Squeezing this part opens the valve of a hand gun for rinsing glassware, with under 30 N at the fingers, 60 mm along the grip; 2,000 a year, wet and wiped with ethanol. With x along the grip from the barrel's axis and z up from the gun's parking place, it turns on a 4 mm pin at x −7.5, z 18.5, astride an 18 mm barrel with a 20.5 mm band up to z 7.5, and between trunnions 24.6 mm apart, and lifts a 5.35 mm valve stem at x 26 from z 15 to z 20.3 against 17 to 40 N, but must leave the stem free when released. Round the stem is the valve's hex nut, 18 mm across flats, with its underside at z 22.5. A 60 N squeeze should end on the grip's butt, whose underside is at z 42 from x 95, and for hands-free use a wire loop 22 mm wide inside, hinged at x 98.5, z 60, catches it from below 37.9 mm from that hinge, leaning 17° toward the barrel.

The stem is 33.5 mm from the pin and the fingers 67.5 mm, so the spring's 40 N becomes 20 N in the hand. A moulded polypropylene channel, open toward the gun, gives stiffness with walls of about 3 mm at most. With 60 N on it and the tip on the butt, the middle carries about 940 N mm; the channel is some 16 mm deep there and sees roughly 4 MPa.

At the pin it is just under 24 mm wide, and two cheeks pass the barrel. The web between them starts 12 mm from the barrel's axis, and its edge lands on the barrel's band when the lever is released. The rib that pushes the stem then stands about 1 mm clear, so the valve's seat gets the whole spring force.

Beside the valve the cheeks' edge is at z 21.3 with the lever latched, and a full squeeze lifts it about 0.7 mm, to z 22, which leaves about 0.5 mm under the nut. The nut's corners, 20.8 mm across, can stand over the cheeks, which are 18.8 mm apart there, so an edge at z 21.8 would come up level with the nut's underside and could meet it before the tip is on the butt.

Toward the tip the width falls to 14 mm, which passes through the loop. The tip's underside is square to the loop, so the spring's push runs through the loop's hinge and doesn't swing it out.

The part in build123d (millimetres):

```python
"""Lever, drawn as the loop holds it, with the valve open."""

from math import cos, radians, sin
from build123d import *

X, Y, Z = Vector(1, 0, 0), Vector(0, 1, 0), Vector(0, 0, 1)
CUT = Mode.SUBTRACT
PLASTIC = 2.5
NOTCH_X = 55
NOTCH_FLOOR = 13.2
DOCK = 62.5
VALVE_X = 26
TRUNNION_D = 10.6
PIN_D = 4
LEVER_PIVOT, LEVER_EYE = (NOTCH_X - DOCK, NOTCH_FLOOR + TRUNNION_D / 2), PIN_D + 0.2
PAD_Z = 19.5  # the released lever stands clear of the stem, so the seat takes the whole spring
LEVER_BACK = [(32, 21.3), (45, 31.5), (67, 38), (87, 40), (97.4, 40)]  # the first height keeps the cheeks clear of the valve's nut at full squeeze
LEVER_BELLY = [(34, 6), (43, 9), (55, 18.5), (72, 25)]
LEVER_PLAN = [(-16, 12), (34, 12), (60, 7.5), (99, 7)]  # x, half width
LEVER_HEEL = 12  # the web ends here, and stops on the barrel
LOOP_PIVOT = (98.5, 60)
LOOP_L = 38.5
LOOP_LEAN = 17
LOOP_WIRE = 1.2


def at(point, way=Z, x=None):
    """The place at a point whose z axis points that way."""
    return Plane(point, x_dir=x, z_dir=way).location


def lever_belly(rise=0):
    """The lever's finger side, from the pivot to the tip; it ends square to the loop, so the spring's push doesn't swing the loop out."""
    lean, reach = radians(LOOP_LEAN), LOOP_L - LOOP_WIRE / 2
    seat, along = Vector(LOOP_PIVOT) - Vector(sin(lean), cos(lean)) * reach, Vector(cos(lean), -sin(lean))
    with BuildLine() as belly:
        Polyline((LEVER_PIVOT[0] - 6.5, LEVER_PIVOT[1] - 6.5), (LEVER_HEEL, 10.5), (22, LEVER_BELLY[0][1]), LEVER_BELLY[0])
        Spline(*LEVER_BELLY, seat - along * 3, tangents=(X, along))
        Line(seat - along * 3, seat + along * 11)
    return Pos(0, rise) * Wire(belly.edges())


def above_belly(rise):
    belly = lever_belly(rise)
    with BuildSketch() as room:
        with BuildLine():
            add(belly)
            Polyline(belly @ 0, belly @ 0 + Y * 60, belly @ 1 + Y * 60, belly @ 1)
        make_face()
    return room.sketch


def lever_plan(inset, taper):
    with BuildPart() as plan:
        with BuildSketch() as outline:
            half = [(x - inset, w - inset) for x, w in LEVER_PLAN]
            Polygon([(x, -w) for x, w in half] + half[::-1], align=None)
            fillet(outline.vertices().sort_by(Axis.X)[2:-2], 60)
        extrude(amount=45, taper=taper)
    return plan.part


(x, z), belly = LEVER_PIVOT, lever_belly()
with BuildPart() as channel:
    with BuildSketch(Plane.XZ):
        add(above_belly(PLASTIC + 0.3))
        with Locations((LEVER_HEEL, 0)):
            Rectangle(40, 80, align=(Align.MAX, Align.CENTER))
    extrude(amount=15, both=True)
    add(lever_plan(PLASTIC + 0.3, -0.5), mode=Mode.INTERSECT)
    with BuildSketch(Plane.XY.offset(PAD_Z)), Locations((VALVE_X, 0)):  # the rib that pushes the poppet
        Rectangle(10, 2)
    extrude(amount=-PAD_Z, taper=-0.5, mode=CUT)
with BuildPart() as lever:
    with BuildSketch(Plane.XZ) as side:
        with BuildLine():
            add(belly)
            Polyline(belly @ 0, (x - 6.5, z + 7.5), (0, z + 7.5), (16, LEVER_BACK[0][1]), LEVER_BACK[0])
            Spline(*LEVER_BACK)
            Line(LEVER_BACK[-1], belly @ 1)
        make_face()
        fillet(side.vertices().filter_by_position(Axis.X, x, VALVE_X), 15)
        fillet(side.vertices().sort_by(Axis.X)[:2], 4)
        fillet(side.vertices().sort_by(Axis.X)[-2:], 2)
    extrude(amount=15, both=True)
    add(lever_plan(0, 0.5), mode=Mode.INTERSECT)
    fillet([e for e in lever.edges() if abs(e.center().Y) > 1], 1.6)
    add(channel.part, mode=CUT)
    with Locations(at((x, 0, z), Y)):
        Hole(LEVER_EYE / 2)

result = lever.part
```
